Each clamped stack of live resistor pieces ends in an insulator, which passes the clamp force on to the nut while keeping 660 V away from it.

From the nut's side:
- A 10 mm rod runs through the middle. A steel washer of 26 mm diameter presses on the end face with 12 kN, at times 17 kN. Between the two lies a mica washer of the same diameter, 0.5 mm thick.
- On the opposite face lies a mica washer, 1.5 mm thick and 32 mm in diameter, with live steel behind it.
- From that side a sleeve of 14 mm outside and 10.5 mm inside diameter enters. It needs a stop, and it floats 6 mm lengthwise between the stops at the two ends of the stack.

Creepage from live metal to the rod or its washer: 14 mm or more, both outside and along the sleeve. The next stack's centre is 60 mm away. Dusty air; the resistor's contact faces in the stack run at about 190 °C; 16,000 a year.

The part works in compression, is hot and sits in dust, which suits glazed porcelain: dry-pressed as a plain blank, its belly turned, then fired and glazed. The belly has no flat at 42 mm, so punches that pressed it would need knife edges there.

It is 22 mm tall. The outside swells from a 28 mm neck to 42 mm and back, so the surface path is 28.7 mm. The next stack's insulator is still 18 mm away.

Inside, the bore is 15.5 mm. That is 1.5 mm more than the sleeve, because fired sizes scatter. It narrows to 11.5 mm over the last 4 mm under the nut, and this lip stops the sleeve. With all 6 mm of float against it, the sleeve still reaches 12 mm into the porcelain. The mica's 1.5 mm and the sleeve's end face bring that path to over 14 mm.

The smaller end face has about 360 mm² after its 0.5 mm chamfers: on average 47 MPa at 17 kN, in compression.

CAD program (FreeCAD, mm):

```python
"""Stack insulator. Glazed porcelain, the nut's side at z = 0. Creepage to the rod: 28.7 mm outside, 14 mm or more along the sleeve."""

import FreeCAD as App
import Part
from FreeCAD import Vector

PORCELAIN_D, PORCELAIN_H, NECK_D, NECK_H, PORCELAIN_EDGE = 42, 22, 28, 1.5, 0.5
LIP_H, LIP_BORE = 4, 11.5                           # the porcelain's bore narrows under the nut
PORCELAIN_BORE = 15.5

bore, neck, top = LIP_BORE / 2, NECK_D / 2, PORCELAIN_H
wide_bore = PORCELAIN_BORE / 2

points = [
    Vector(neck, 0, NECK_H),
    Vector(neck, 0, PORCELAIN_EDGE),
    Vector(neck - PORCELAIN_EDGE, 0, 0),
    Vector(bore + PORCELAIN_EDGE, 0, 0),
    Vector(bore, 0, PORCELAIN_EDGE),
    Vector(bore, 0, LIP_H),
    Vector(wide_bore, 0, LIP_H),
    Vector(wide_bore, 0, top - PORCELAIN_EDGE),
    Vector(wide_bore + PORCELAIN_EDGE, 0, top),
    Vector(neck - PORCELAIN_EDGE, 0, top),
    Vector(neck, 0, top - PORCELAIN_EDGE),
    Vector(neck, 0, top - NECK_H),
]
outline = Part.makePolygon(points)
belly = Part.Arc(points[-1], Vector(PORCELAIN_D / 2, 0, top / 2), points[0]).toShape()
profile = Part.Face(Part.Wire(outline.Edges + [belly]))
insulator = profile.revolve(Vector(0, 0, 0), Vector(0, 0, 1), 360)

result = insulator
Part.show(result)
```
